A heavy laboratory table is levelled at each corner by a part that turns in the stand and bears on a floor disc. Heights are from the disc's top face.

- Stand: an M20 × 2.5 threaded block, 20 mm thick. Its underside is 60 mm up, and must travel 15 mm either way with all of its thread engaged.
- An M20 lock nut, 18 mm high, sits under the block at every setting.
- Disc: a conical socket, 120 degrees included, opens 30.7 mm wide at the top face. It runs into a 16 mm bore that ends 10 mm down in a 28 mm recess.
- The disc stays still while this part turns, follows floor slopes of 2 degrees, and must not drop off when the table is lifted. An M8 screw and a 24 × 2 mm washer are available for that.
- Load: 7.7 kN down, with the table rocking on two feet.
- Turned by a common spanner. 1200 a year.

One piece must be jack screw, spanner grip and swivel, so I turn it from 30 mm hexagon bar in free-cutting steel and zinc plate it. The hexagon stays as bar stock for 20 mm of the length.

Below it is a ball face of 22 mm radius. In the 120-degree socket it touches on a circle 22 mm across and can lean in any direction. A 13 mm pilot passes through the 16 mm bore with 1.5 mm all round, enough for 3 degrees. It ends 11 mm down, so the washer screwed to it hangs 1 mm clear of the recess and the disc stays free.

The thread runs from 26 to 110 mm. At the lowest setting the nut's underside is at 27 mm; at the highest the block's top is at 95 mm, so all 20 mm engage at both ends. A 16.4 mm relief lets the threading tool run out. It is the thinnest part of the shank, and carries 7700/211 = 36 N/mm².

The part in CadQuery (millimetres):

```python
"""Foot stud."""

from math import cos, pi, sqrt
import cadquery as cq

M8 = 8
BALL_R = 22
EDGE = 1
M20 = 20
THREAD_L = 90
HEX = 30
HEX_H = 20
RELIEF_D, RELIEF_L, LEAD_IN, HEX_FACE, HEX_CHAMFER = 16.4, 6, 2, 29, 3
PILOT_D, PILOT_L, PILOT_TAP, PILOT_DRILL, M8_CORE = 13, 11, 20, 25, 6.8
BALL_Z = sqrt(BALL_R ** 2 - (HEX_FACE / 2) ** 2)


def hexagon(height):
    prism = cq.Workplane("XY").polygon(6, HEX / cos(pi / 6)).extrude(height)
    return (
        cq.Workplane("XY")
        .circle(HEX_FACE / 2 + HEX_CHAMFER)
        .extrude(height)
        .edges("%CIRCLE")
        .chamfer(HEX_CHAMFER)
        .intersect(prism)
    )


below = (
    cq.Workplane("XY")
    .box(3 * BALL_R, 3 * BALL_R, BALL_R, centered=(True, True, False))
    .translate((0, 0, -BALL_R))
)
ball = cq.Workplane("XY", origin=(0, 0, BALL_Z)).sphere(BALL_R).intersect(below)

relief = cq.Workplane("XY").circle(RELIEF_D / 2).extrude(HEX_H + RELIEF_L)
thread = (
    cq.Workplane("XY", origin=(0, 0, HEX_H + RELIEF_L))
    .circle(M20 / 2)
    .extrude(THREAD_L - RELIEF_L)
    .faces(">Z")
    .edges()
    .chamfer(LEAD_IN)
)
pilot = (
    cq.Workplane("XY", origin=(0, 0, -PILOT_L))
    .circle(PILOT_D / 2)
    .extrude(PILOT_L)
    .faces("<Z")
    .edges()
    .chamfer(EDGE)
)

result = (
    ball.union(hexagon(HEX_H))
    .union(relief)
    .union(thread)
    .union(pilot)
    .faces("<Z")
    .workplane()
    .hole(M8_CORE, PILOT_DRILL)
    .faces("<Z")
    .workplane()
    .hole(M8, PILOT_TAP)
)
```
